Two of these, one on each side, link a vertical slide to the tool's head plate, passing beside a fixed cover that stands between the two.

Datum: lower end of the axis housing, x up; z forward from the slide's front face. The slide's face runs from x 22 to 91, with M4 threads at x 32, 54 and 76. The head plate's back is at z 25.4; its M5 screws are at x 94, 129, 164 and 199 and enter by 8 mm. One 4 mm dowel at x 43 runs from the slide through your part into the head plate. All holes lie on one line, 47.5 mm from the axis plane. The cover's side is 40 mm from that plane; its end caps, which the parts also pass, reach 40.4 mm.

If the tool jams, 675 N acts upwards on it, 72 mm in front of the slide, shared by both parts. The yearly need is 400.

Stock bar of 12.7 × 25.4 mm fits the place without milling its long sides. The 25.4 mm is the distance from slide to head plate, and 12.7 mm leaves 0.75 mm beside the cover's end caps. So each cheek is 6061-T6 flat bar, milled to 187 mm, x 22 to 209, and drilled from the front.

In a jam one cheek takes 338 N at 72 mm, or 24 N m, which pulls its lower end off the slide. About the contact's upper edge the screws have levers of 15, 37 and 59 mm. The lowest then carries 24,300 × 59 / (15² + 37² + 59²) = 283 N, little for an M4.

Those heads are sunk 6 mm, because the head plate lies flat over them. The head plate's own screws go into M5 threads 10 mm deep.

The dowel's hole is reamed right through with a slight clearance. One pin thus sets the place of slide, cheek and head plate, and the cheek slips over it by hand. It doesn't set the cheek's angle: the M4 screws have 0.25 mm of play to each side, so the top M5 thread can swing by 0.25 × 156 / 33 = 1.2 mm, more than the 0.75 mm beside the end caps. The M4 screws are therefore first tightened lightly, and the head plate is put on with its M5 screws to straighten both cheeks. Then it comes off again, and the M4 screws are tightened fully.

The model, in build123d:

```python
"""Z cheek; x and z as in the brief, y from the cheek's own middle, 47.5 mm from the axis plane."""

import itertools
from build123d import *

PX = (1, 0, 0)
PY = (0, 1, 0)
PZ = (0, 0, 1)
NZ = (0, 0, -1)


def pm(half, middle=0):
    """Two places, one on each side of a middle."""
    return [middle - half, middle + half]


def row(count, pitch, middle=0):
    return [middle + (k - (count - 1) / 2) * pitch for k in range(count)]


PITCH = {3: 0.5, 4: 0.7, 5: 0.8, 6: 1, 8: 1.25}
CLEAR = {3: 3.4, 4: 4.5, 5: 5.5, 6: 6.6, 8: 9}
COUNTERBORE = {3: 6.1, 4: 7.8, 5: 9.5, 6: 11}
EASY = 0.02
DOWEL_LEAD = 0.3
SLIDE_LOW = 22
CHEEK_W, CHEEK_D, CHEEK_Y, CHEEK_TOP, CHEEK_SCREWS = 12.7, 25.4, 47.5, 209, [32, 54, 76]
CHEEK_DOWEL_X = 43
HEAD_SCREWS = (row(4, 35, 146.5), pm(CHEEK_Y))


def frame(origin, x, z):
    return Location(Plane(origin=origin, x_dir=x, z_dir=z))


def spots(way, xs, ys, zs):
    """A place at each crossing of the coordinates, on a face that looks along way."""
    lists = [v if isinstance(v, list) else [v] for v in (xs, ys, zs)]
    return [frame(p, PY if way[0] else PX, way) for p in itertools.product(*lists)]


def block(x0, x1, y0, y1, z0, z1, mode=Mode.ADD):
    with Locations(((x0 + x1) / 2, (y0 + y1) / 2, (z0 + z1) / 2)):
        Box(abs(x1 - x0), abs(y1 - y0), abs(z1 - z0), mode=mode)


def holes(places, d, depth):
    with Locations(*places):
        Cylinder(d / 2, depth, align=(Align.CENTER, Align.CENTER, Align.MAX), mode=Mode.SUBTRACT)


def tapped(places, m, depth):
    """Blind threads; the tap drill goes three pitches further."""
    holes(places, m, depth)
    holes(places, round(m - PITCH[m], 1), depth + 3 * PITCH[m])


def counterbored(places, m, depth, sink):
    holes(places, CLEAR[m], depth)
    holes(places, COUNTERBORE[m], sink)


def lead_in(places, d, size=0.5):
    with Locations(*places):
        Cone(d / 2, d / 2 + size, size, align=(Align.CENTER, Align.CENTER, Align.MAX), mode=Mode.SUBTRACT)


def dowel_holes(places, d, depth, fit=EASY):
    holes(places, d + fit, depth)
    lead_in(places, d + fit, DOWEL_LEAD)


with BuildPart() as cheek:
    block(SLIDE_LOW, CHEEK_TOP, -CHEEK_W / 2, CHEEK_W / 2, 0, CHEEK_D)
    counterbored(spots(PZ, CHEEK_SCREWS, 0, CHEEK_D), 4, CHEEK_D, 6)
    tapped(spots(PZ, HEAD_SCREWS[0], 0, CHEEK_D), 5, 10)
    dowel_holes(spots(NZ, CHEEK_DOWEL_X, 0, 0), 4, CHEEK_D)

result = cheek.part
```
